A beam clamp's handle is a 25 mm round sleeve over an 11.9 mm stub. This part passes across both and carries the turning torque.

- Sleeve holes: 5.1 mm, one on each side. The far one opens to 7 mm over its last 1 mm.
- Stub hole: 4.97 mm.
- Torque: 22 Nm, in both directions.
- It must not work out either way, even if the fit in the stub turns out loose.
- It is driven in from one side, by hand tools, and never removed.
- On the entry side it may stand up to 15 mm proud of the sleeve. On the far side it must end flush.
- Outdoor use. 3,000 a year, at a cost of cents.

The torque shears the pin at two places, on the stub's surface. Each carries 22,000 / 11.9 = 1,850 N, which on a 5 mm pin is 1,850 / 19.6 = 94 MPa. Drawn 23MnB4 wire bears that easily, and it also takes cold forming, which both ends need.

At 5 mm the wire passes the sleeve and is tight in the stub. The fit alone isn't trusted. The entry end is pinched to a flat 9.8 mm wide and 2 mm thick, too wide for the 5.1 mm hole. A 6 mm neck blends it into the round, and the whole head stands 7.5 mm proud.

The far end is peened into the sleeve's countersink, where it spreads to 7 mm and finishes flush. The part needs no turning: the wire is cut, chamfered, pinched and blackened.

CAD program (CadQuery, mm):

```python
"""Sleeve pin."""

import cadquery as cq

SLEEVE_D = 25
CROSS_D = 5
TAB_SIZE, TAB_L, TAB_NECK = (9.8, 2), 1.5, 6  # its head is pinched flat
CROSS_FLARE = 1  # its far end is peened into a countersink


def make_cross_blank(length):
    """The sleeve pin before it is peened; z = 0 is where it enters the sleeve."""
    width, thickness = TAB_SIZE
    round_end = cq.Wire.makeCircle(CROSS_D / 2, cq.Vector(0, 0, 0), cq.Vector(0, 0, 1))
    flat_end = cq.Face.makePlane(thickness, width, (0, 0, -TAB_NECK)).outerWire()
    neck = cq.Workplane(obj=cq.Solid.makeLoft([round_end, flat_end]))
    tab = (
        cq.Workplane("XY", origin=(0, 0, -TAB_NECK))
        .rect(width, thickness)
        .extrude(-TAB_L)
    )
    shank = cq.Workplane("XY").circle(CROSS_D / 2).extrude(length)
    return neck.union(tab).union(shank)


flare = cq.Workplane(
    obj=cq.Solid.makeCone(
        CROSS_D / 2,
        CROSS_D / 2 + CROSS_FLARE,
        CROSS_FLARE,
        pnt=cq.Vector(0, 0, SLEEVE_D - CROSS_FLARE),
    )
)

result = make_cross_blank(SLEEVE_D).union(flare)
```
